This is the neck and fork that holds the camera barrel. Datum: where the pan and tilt axes cross; y is rearward, z up.

- Below: a pan spindle with a 26 × 3 mm flange, top face at z = −58, three M3 threads at 9.5 mm radius and an 8 mm bore for leads. The fixed collar's top is at z = −52, with a 36 mm recess, 10 mm deep, round the flange. A 3 mm stop pin stands 3 mm above it at 29 mm radius, in front. Pan is 160° each way.
- Sides: two rings, x = ±41.5 to ±48, with flat backs at y = 30 and screw holes at z = ±8.5.
- Between them an oval barrel, 90 mm across in the middle and 72 mm at its ends, tilts from 30° down to 90° up.
- The end caps outside the rings carry the oval on, from 65 mm across at x = ±48 to tips at x = ±68. They pull straight off sideways.

Leads run hidden from both rings to the spindle. A 4 mm microphone faces forward. The fork carries 300 g and must survive a 60 N pull at the datum, as when someone lifts the 6 kg robot by its head. Visible, white, 30 a year.

Hidden wire ways inside a curved fork can hardly be machined, and 30 a year pay for no mould. I sinter it from PA12 and paint it.

The barrel needs its front and top free, so both arms hold the rings from behind. They follow the barrel with a 1 mm gap and are 8 mm deep. Open channels with 2 mm walls twist easily, so each arm has a solid spar of about 8 × 8 mm, with the leads beside it. With 30 N on each arm and a 40 mm lever, it bends at about 14 MPa; twist and creep are to be tested.

The arms are cut away within 33 mm of the tilt axis beyond the rings, which lets the caps out.

The neck is 70 mm across at its foot and stays 0.5 mm above the collar. A 3.6 mm groove in it meets the stop pin. A small bore in front holds the microphone.

CAD program (build123d, mm):

```python
"""Yoke. The neck, with two hollow arms that hold the rings from behind."""

import math
from build123d import *

UP = (Align.CENTER, Align.CENTER, Align.MIN)
DOWN = (Align.CENTER, Align.CENTER, Align.MAX)
SIDES = (1, -1)
CLEAR = {2: 2.4, 3: 3.4, 4: 4.5, 5: 5.5}


def corners(x, y):
    return [(sx * x, sy * y) for sy in (-1, 1) for sx in SIDES]


def polar(r, angle):
    return r * math.cos(math.radians(angle)), r * math.sin(math.radians(angle))


UPPER_Z = 1192
UPPER_H = 23
UPPER_TOP = UPPER_Z + UPPER_H
STOP_R = 29
STOP_PIN = (3, 8)
FLANGE_R = 13
FLANGE_SCREWS, FLANGE_WEB = [polar(9.5, a) for a in (0, 120, 240)], 3
PAN_FLANGE_Z = UPPER_Z + 17
HEAD_Z = 1267
PAN_LIMIT = 160
EGG_R = 45
EGG_X = 68
EGG_TIP_R = 36
EGG_ARC = ((EGG_X - EGG_TIP_R) ** 2 + EGG_R ** 2 - EGG_TIP_R ** 2) / (2 * (EGG_R - EGG_TIP_R))  # tangent to the tip
RING_X = 41.5
CHEEK_X = 48
NECK_R, NECK_WAIST, NECK_TOP, MIC_Z = 35, (32.5, -43), (26, -35), -42
NECK_Z = UPPER_TOP + 0.5 - HEAD_Z
YOKE_GAP, YOKE_T, YOKE_SKIN, YOKE_LAND = 1, 9, 2, 1.5
YOKE_ARM = [(0, -50), (24, -50), (56, -15), (56, 13), (29, 13), (29, -8), (12, -26), (0, -26)]  # seen from behind
YOKE_SPAR = [*YOKE_ARM[1:3], (YOKE_ARM[2][0], -4), (40, -4), (40, -18), (13, YOKE_ARM[1][1])]  # from the neck to the lower pad, beside the leads
YOKE_FLOOR_Z = -46.5
TRENCH_W = 8
RING_FLAT_Y, RING_SCREW_Z, RING_SCREW_Y = 30, 8.5, 38.5
CHEEK_WAY_R = 33  # the yoke's arms let an end cap pass straight out


def outline(points):
    """A closed outline; a third number rounds that corner."""
    with BuildSketch() as sketch:
        with BuildLine():
            Polyline([p[:2] for p in points], close=True)
        make_face()
        for p in points:
            if len(p) > 2:
                fillet(sketch.vertices().sort_by_distance(p[:2])[0], p[2])
    return sketch.sketch if sketch.face().normal_at().Z > 0 else Sketch([-sketch.face()])


def toward(origin, way):
    """A place whose z points that way."""
    return Plane(origin, z_dir=way).location


def land(room, face, width):
    """Where a hollow runs out flat through a face, this cuts the feather edge back to a land of that width. The face's z points into the piece."""
    with BuildPart() as cut:
        extrude(room.intersect(Face(face.offset(width))).faces(), 2 * width, dir=-face.z_dir)
    return cut.part


def egg(outer=0, inner=None, x0=-2 * EGG_X, x1=2 * EGG_X, start=-90, arc=360):
    """The head's oval grown by outer, less the one grown by inner, from x0 to x1, and over an arc of elevation (0 ahead, 90 up)."""
    tip, middle = Vector(EGG_X - EGG_TIP_R, 0), Vector(0, EGG_R - EGG_ARC)
    with BuildPart() as part:
        with BuildSketch(Plane((0, 0, 0), x_dir=(1, 0, 0), z_dir=(0, *polar(-1, 90 - start)))):
            for grow, mode in [(outer, Mode.ADD)] + [(inner, Mode.SUBTRACT)] * (inner is not None):
                joint = tip + (tip - middle).normalized() * (EGG_TIP_R + grow)
                with BuildLine():
                    RadiusArc((-EGG_X - grow, 0), (-joint.X, joint.Y), EGG_TIP_R + grow)
                    RadiusArc((-joint.X, joint.Y), joint, EGG_ARC + grow)
                    RadiusArc(joint, (EGG_X + grow, 0), EGG_TIP_R + grow)
                    Line((EGG_X + grow, 0), (-EGG_X - grow, 0))
                make_face(mode=mode)
            with Locations((x0, 0)):
                Rectangle(x1 - x0, 2 * EGG_R, align=Align.MIN, mode=Mode.INTERSECT)
        revolve(axis=Axis((0, 0, 0), (-1, 0, 0)), revolution_arc=arc)
    return part.part


flange_z, ring_x = PAN_FLANGE_Z - HEAD_Z, (RING_X + CHEEK_X) / 2
arms = outline([(*p, 4) for p in YOKE_ARM[1:-1]] + [(-x, z, 4) for x, z in YOKE_ARM[-2:0:-1]])
with BuildPart() as room:
    with BuildSketch(Plane.XZ):
        add(offset(arms, -YOKE_SKIN))
        with Locations((0, YOKE_FLOOR_Z)):
            Rectangle(2 * EGG_X, 2 * EGG_R, align=(Align.CENTER, Align.MIN), mode=Mode.INTERSECT)
        with Locations(corners(ring_x, RING_SCREW_Z)):
            Rectangle(9, 9, mode=Mode.SUBTRACT)
        for s in SIDES:  # a solid spar in each arm holds the barrel clear of the neck
            add(outline([(s * x, z) for x, z in YOKE_SPAR]), mode=Mode.SUBTRACT)
    extrude(amount=-2 * EGG_R)
    add(egg(YOKE_T - YOKE_SKIN, start=0), mode=Mode.INTERSECT)
with BuildPart() as yoke:
    extrude(Plane.XZ * arms, 2 * EGG_R, dir=(0, 1, 0))
    add(egg(YOKE_T, start=0), mode=Mode.INTERSECT)
    for (x0, z0), (x1, z1) in (YOKE_ARM[1:3], YOKE_ARM[5:7]):  # the arms' slanted walls end in a land beside the barrel
        for s in SIDES:
            add(land(egg(YOKE_GAP, start=90), Plane((s * x0, 0, z0), z_dir=(s * (z0 - z1), 0, x1 - x0)), YOKE_LAND), mode=Mode.SUBTRACT)
    with BuildSketch(Plane.YZ.rotated((0, 0, 180))):
        with BuildLine():
            ThreePointArc((NECK_R, NECK_Z), NECK_WAIST, NECK_TOP)
            Polyline(NECK_TOP, (0, NECK_TOP[1]), (0, flange_z - 2.5), (17, flange_z - 2.5), (17, NECK_Z), (NECK_R, NECK_Z))
        make_face()
    revolve(axis=Axis.Z)
    add(egg(YOKE_GAP, start=90), mode=Mode.SUBTRACT)
    add(room.part, mode=Mode.SUBTRACT)
    with Locations([toward((s * CHEEK_X, 0, 0), (s, 0, 0)) for s in SIDES]):
        Cylinder(CHEEK_WAY_R, EGG_X, align=UP, mode=Mode.SUBTRACT)
    with Locations([(x, RING_FLAT_Y, z) for x, z in corners(ring_x, RING_SCREW_Z)]):  # pads under the rings
        Box(CHEEK_X - RING_X - 0.6, 8, 7, align=(Align.CENTER, Align.MIN, Align.CENTER))
    with Locations([toward((x, RING_SCREW_Y, z), (0, 1, 0)) for x, z in corners(ring_x, RING_SCREW_Z)]):
        Cylinder(1.6, 10, align=DOWN, mode=Mode.SUBTRACT)
        Cylinder(3, 10, align=UP, mode=Mode.SUBTRACT)
    with Locations((0, 0, flange_z)):  # seat of the hollow shaft, and the leads' way
        Cylinder(FLANGE_R + 0.15, 5, align=DOWN, mode=Mode.SUBTRACT)
        Cylinder(5, 20, mode=Mode.SUBTRACT)
        with Locations((0, 0, FLANGE_WEB)):
            Cylinder(FLANGE_R + 1, 15, align=UP, mode=Mode.SUBTRACT)
        with Locations([(y, -x) for x, y in FLANGE_SCREWS]):
            Cylinder(CLEAR[3] / 2, 10, mode=Mode.SUBTRACT)
    with Locations((0, 2, NECK_Z + 2)):
        Box(TRENCH_W, 40, 10, align=UP, mode=Mode.SUBTRACT)
    with Locations(toward((0, 4 - NECK_WAIST[0], MIC_Z), (0, 1, 0))):  # microphone
        Cylinder(2.1, 20, align=UP, mode=Mode.SUBTRACT)
        Cylinder(1.2, 10, align=DOWN, mode=Mode.SUBTRACT)
    with Locations((0, 7 - NECK_WAIST[0], MIC_Z)):  # behind the capsule its bore is open at the top
        Box(4.2, 10, 5, align=(Align.CENTER, Align.MIN, Align.MIN), mode=Mode.SUBTRACT)
    with BuildSketch(Plane.XY.offset(NECK_Z)):  # the collar's pin ends the pan in this groove
        with BuildLine(mode=Mode.PRIVATE):
            track = CenterArc((0, 0), STOP_R, -90 - PAN_LIMIT, 2 * PAN_LIMIT)
        SlotArc(track, STOP_PIN[0] + 0.6)
    extrude(amount=3, mode=Mode.SUBTRACT)

result = yoke.part
```
